An underwater thruster on a pool robot needs one part that closes its motor, carries the rear shaft bearing and surrounds the propeller. z = 0 is the motor housing's open end, z points aft along the shaft; mm.

- Housing: 33 across, bore 28.4 at its mouth; screw holes at x = ±19.5 for 2.2 screws. A lead channel 4.4 wide opens upward, out to 22.5 from the axis.
- The stator, 28 across, ends at z = −3 and must be held there.
- Bush: 5.5 outside, 4 long, flange 9.5 × 0.75 toward the motor, seated at z = −1.
- Propeller: 56 across, z = 7 to 21, up to 1,500 rpm, 2 N of thrust either way.
- A finger grid 2.5 thick is screwed on behind it.
- A 12 mm test finger must not get in from ahead.
- Room: 35.5 below the axis, 37.9 to each side.
- Pool water to 35 °C; 40,000 a year.

The bush must stay in line with the motor under water, so the part needs a stiff plastic that hardly swells: PBT with 30 % glass, moulded in one piece.

A plate 2.5 mm thick closes the housing and covers the lead channel. A spigot 28.2 mm across enters the bore, centres the part and holds the stator at z = −3. A boss in the middle takes the bush with a 0.02 mm press.

Eight spokes, 2 mm thick and 5.5 mm deep, carry the ring. They end 1.5 mm ahead of the propeller. The ring is 64 mm across and 25 mm long, with a 2.3 mm wall, and leaves about 1.5 mm at the blade tips.

Between plate and ring the inlet would be 13 mm wide, enough for a finger. A thin hoop of 22 to 23.8 mm radius splits it into gaps of under 6 mm.

Bosses at x = ±34 take the grid's screws; at 36.7 mm they stay within the room. Ring and spokes are drafted along z, so the mould needs no slides.

The part in build123d (millimetres):

```python
"""Duct. The motor's end cover, its spokes and the ring round the propeller."""

import math
from build123d import *

DRAFT = 0.7
SMALL_BOSS, SMALL_PILOT, SMALL_CLEAR = 5.4, 1.7, 2.5  # for 2.2 mm thread-forming screws
SIDES = (1, -1)
POD_BUSH = (4, 5.5, 4, 9.5, 0.75)
BUSH_PRESS = 0.02
POD_R = 16.5
POD_LUG = 19.5
STATOR = (28, 14)
STATOR_Z = (-19, -3)
STRUT_BORE = (10, 4.4)
LEAD_WAY = 22.5
DUCT_R = 32
DUCT_WALL = 2.3
DUCT_L = 25
DUCT_LUG = 34
SPOKES = 8
END_T = 2.5
INLET_RING = (22, 23.8)


def slope(angle):
    return math.tan(math.radians(angle))


def pad(xs, ys, start, end, radius=0, angle=DRAFT, on=Plane.XY):
    """A block that spans xs and ys at height start and narrows by its draft on the way to end."""
    with BuildPart() as block:
        for z, less in ((start, 0), (end, abs(end - start) * slope(angle))):
            with BuildSketch(on.offset(z)):
                with Locations((sum(xs) / 2, sum(ys) / 2)):
                    width, length = abs(xs[1] - xs[0]) - 2 * less, abs(ys[1] - ys[0]) - 2 * less
                    RectangleRounded(width, length, radius - less) if radius else Rectangle(width, length)
        loft(ruled=True)
    return block.part


def posts(places, d, start, end, angle=DRAFT, on=Plane.XY):
    """Round bosses or core pins, d across at height start, narrowing on the way to end."""
    high, way = abs(end - start), on.z_dir * math.copysign(1, end - start)
    feet = [Plane(on.from_local_coords((x, y, start)), z_dir=way) for x, y in places]
    return [Solid.make_cone(d / 2, d / 2 - high * slope(angle), high, foot) if angle else Solid.make_cylinder(d / 2, high, foot) for foot in feet]


def holes(places, d, start, end, on=Plane.XY):
    return posts(places, d, start, end, 0, on)


def around(middle, size):
    return middle - size / 2, middle + size / 2


POD_LUGS = [(s * POD_LUG, 0) for s in SIDES]
DUCT_LUGS = [(s * DUCT_LUG, 0) for s in SIDES]

inner = DUCT_R - DUCT_WALL
with BuildPart() as duct:
    add([*posts([(0, 0)], 2 * DUCT_R, DUCT_L, 0)])
    add([pad((s * (DUCT_R - 1.5), s * (DUCT_LUG + SMALL_BOSS / 2)), around(0, SMALL_BOSS), DUCT_L, DUCT_L - 9, 2.4) for s in SIDES])
    add(posts([(0, 0)], 2 * inner, DUCT_L, 0), mode=Mode.SUBTRACT)
    with BuildSketch():
        Circle(INLET_RING[1])  # keeps fingers out of the inlet
        Circle(INLET_RING[0], mode=Mode.SUBTRACT)
        Circle(POD_R)
        SlotCenterToCenter(2 * POD_LUG, SMALL_BOSS + 0.6)
        Rectangle(STRUT_BORE[1] + 2, LEAD_WAY + 0.5, align=(Align.CENTER, Align.MIN))  # shuts the lead's channel
    extrude(amount=END_T)
    with PolarLocations(0, SPOKES, start_angle=180 / SPOKES):
        add(pad((POD_R - 2, inner + 0.6), around(0, 2), 0, 5.5))
    with BuildSketch():  # the spigot holds the stator at z = -3
        Circle(STATOR[0] / 2 + 0.1)
        Circle(STATOR[0] / 2 - 1.8, mode=Mode.SUBTRACT)
    extrude(amount=STATOR_Z[1])
    add(posts([(0, 0)], POD_BUSH[3], 0, -1))
    add([*holes([(0, 0)], POD_BUSH[1] - BUSH_PRESS, -2, END_T + 1), *holes(POD_LUGS, SMALL_CLEAR, -1, END_T + 1), *holes(DUCT_LUGS, SMALL_PILOT, DUCT_L - 7.5, DUCT_L + 1)], mode=Mode.SUBTRACT)

result = duct.part
```
